The wrist hangs on the end of a robot arm's forearm, and a levelling rod keeps it upright. It carries the plate with the suction cup. 300 a year.

Datum: the M6 wrist axis at the forearm's mid-plane; x ahead, y toward the rod, which is on the right as one looks ahead, z up.

- The forearm's eye is 21 mm across flats and 10 mm wide over its inner rings. It swings from 18 degrees above level to 85 below. The bolt is a countersunk M6 x 35 (head 11.3) with a lock nut up to 8 mm high.
- The rod's pivot is at x = 16, z = 19. Its M4 screw clamps a bearing's inner ring, near face at y = 22.3.
- The tool plate sits on a flat at z = −2.5, from x = 20 to 33, with two M4 screws at x = 26.5, y = ±13, and an M3 at y = 0. They come from above, through 10 mm of plate.

The carton weighs 1 N, 52.5 mm ahead; the rod then carries up to 10 N.

The forearm's eye asks for a fork: a slot 11.2 mm wide with 0.5 mm bosses that touch only the inner rings, 0.1 mm clear on each side. It is 12.5 mm deep ahead of the axis; the eye's corners reach 11.4 mm.

One prong is 8.4 mm thick and takes the countersunk head. The other is cut down to 2.9 mm so that the lock nut fits beside it, under the ear. The 35 mm bolt runs right through the nut's insert, which keeps the setting when the nut only takes up play.

The ear rises to the rod's pivot, 6 mm thick with a deeper root, and ends in a 0.8 mm boss at y = 22.3.

Below the plate a 4.5 mm tongue holds the three nuts in pockets from beneath, with 2 mm of plastic above them. It is PLA, printed on its underside, with support under the ear and in the nut pockets.

CAD program (CadQuery, mm):

```python
"""Wrist. Its origin, y and z are the brief's, but x points back: what lies ahead of the axis has a negative x."""

from math import cos, pi, radians, sin
import cadquery as cq

front_ear = (16, 19)  # the rod's pivot on the ear: ahead of and above the wrist axis
ear_eye = 13  # across the flats of the ear's end
lead_in = 0.4
m3_clear = 3.4
m4_clear = 4.3
m6_clear = 6.3
m6_sink_d = 11.3
nut_play = 0.3
axle_boss, pin_boss, boss_lead_in = (8.6, 0.5), (7.4, 0.8), 0.3  # across and high: printed bosses bear on the inner rings of the M6 and M4 pivots
fork_play = 0.1
nuts = {2: (4, 1.6), 3: (5.5, 2.4), 4: (7, 3.2), 6: (10, 5.2)}
bearing_w = 5
flange_t = 1
fork_y = bearing_w + fork_play + axle_boss[1]
prong_far = 11
rocker_y, rocker_t = prong_far + axle_boss[1] + flange_t, 2 * bearing_w - flange_t
wrist_half, wrist_near, wrist_prong, wrist_crease, wrist_nut_y, wrist_nut_x, wrist_ear_t, wrist_fork = 7, -18, -14, -13, 8.5, -7.5, 6, 12.5
wrist_far, ear_root_t, ear_root_x = rocker_y + rocker_t, 8.5, -5.5
step_x = -20
tongue_x = -33
plate_z = -2.5
plate_screw_x = -26.5
plate_screw_pitch = 13
plate_nut_z = -4.5


def polar(r, angle):
    return r * cos(radians(angle)), r * sin(radians(angle))


def octagon(across, x=0, y=0):
    """Corners of an octagon, counter-clockwise from the one just past +x."""
    corners = (polar(across / 2 / cos(pi / 8), 22.5 + 45 * k) for k in range(8))
    return [(x + u, y + v) for u, v in corners]


def both_sides(half):
    """Corners that are symmetric about x, from their half on +y."""
    return [*half, *((x, -y) for x, y in reversed(half))]


def slab(corners, y, t):
    """A plate with its (x, z) corners, from y toward -y."""
    return cq.Workplane("XZ", origin=(0, y, 0)).polyline(corners).close().extrude(t)


def turned(corners, origin):
    """A solid of revolution about the y direction through origin, from its (r, y) corners."""
    return cq.Workplane("XY", origin=origin).polyline(corners).close().revolve(360, (0, 0), (0, 1))


def bore(origin, d, y0, y1, low=lead_in, high=lead_in):
    """The room of a bore along y, with a lead-in at each end."""
    corners = [(0, y0), (d / 2 + low, y0), (d / 2, y0 + low), (d / 2, y1 - high), (d / 2 + high, y1), (0, y1)]
    return turned(list(dict.fromkeys(corners)), origin)


def boss(origin, d, height):
    """A boss toward +y that touches a bearing's inner ring only; its cone leads the bearing in."""
    return turned([(0, 0), (d / 2 + height, 0), (d / 2, height), (0, height)], origin)


plate_screws, long_plate_screw = [(plate_screw_x, s * plate_screw_pitch) for s in (-1, 1)], (plate_screw_x, 0)

pivot = (-front_ear[0], front_ear[1])
end, eye = octagon(2 * wrist_half), octagon(ear_eye, *pivot)
profile = [end[0], end[1], (step_x, wrist_half), (step_x, plate_z), (tongue_x, plate_z), (tongue_x, -wrist_half), end[6], end[7]]
ear = [end[1], *eye[1:5], (step_x + 2, wrist_half + 3), (step_x, wrist_half), (step_x, 0), (0, 0)]
ear_root = [end[1], (ear_root_x, eye[7][1]), eye[7], eye[6], eye[5], *ear[5:]]
waist = [(step_x, wrist_near), (wrist_crease, wrist_prong), (wrist_half, wrist_prong), (wrist_half, wrist_near)]
fork = both_sides([(wrist_half, fork_y + lead_in), (wrist_half - lead_in, fork_y), (-wrist_fork, fork_y)])
nut_room = [(wrist_nut_x, wrist_nut_y), (wrist_half, wrist_nut_y), (wrist_half, wrist_far), (wrist_nut_x, wrist_far)]

wrist = (
    slab(profile, wrist_far, wrist_far - wrist_near)
    .union(slab(ear, wrist_far, wrist_ear_t))
    .union(slab(ear_root, wrist_far - wrist_ear_t, ear_root_t - wrist_ear_t))
)
for room in (waist, fork, nut_room):
    wrist = wrist.cut(cq.Workplane("XY").polyline(room).close().extrude(wrist_half, both=True))

fork_wall = (0, -fork_y, 0)
fork_boss = boss(fork_wall, *axle_boss)
fork_bore = bore(fork_wall, m6_clear, 0, axle_boss[1], 0, boss_lead_in)
wrist = wrist.union(fork_boss).union(fork_boss.mirror("XZ"))
wrist = wrist.cut(fork_bore).cut(fork_bore.mirror("XZ"))
wrist = wrist.copyWorkplane(cq.Workplane("XZ", origin=(0, wrist_prong, 0))).cskHole(
    m6_clear, m6_sink_d, 90, wrist_far - wrist_prong
)

ear_face = (pivot[0], wrist_far, pivot[1])
wrist = wrist.union(boss(ear_face, *pin_boss))
wrist = wrist.cut(bore(ear_face, m4_clear, -wrist_ear_t, pin_boss[1], high=boss_lead_in))

for d, clear, screws in ((4, m4_clear, plate_screws), (3, m3_clear, [long_plate_screw])):
    wrist = (
        wrist.copyWorkplane(cq.Workplane("XY", origin=(0, 0, plate_z)))
        .pushPoints(screws)
        .hole(clear)
        .copyWorkplane(cq.Workplane("XY", origin=(0, 0, plate_nut_z)))
        .pushPoints(screws)
        .polygon(6, (nuts[d][0] + nut_play) / cos(pi / 6))
        .cutBlind(-wrist_half)
    )

result = wrist
```
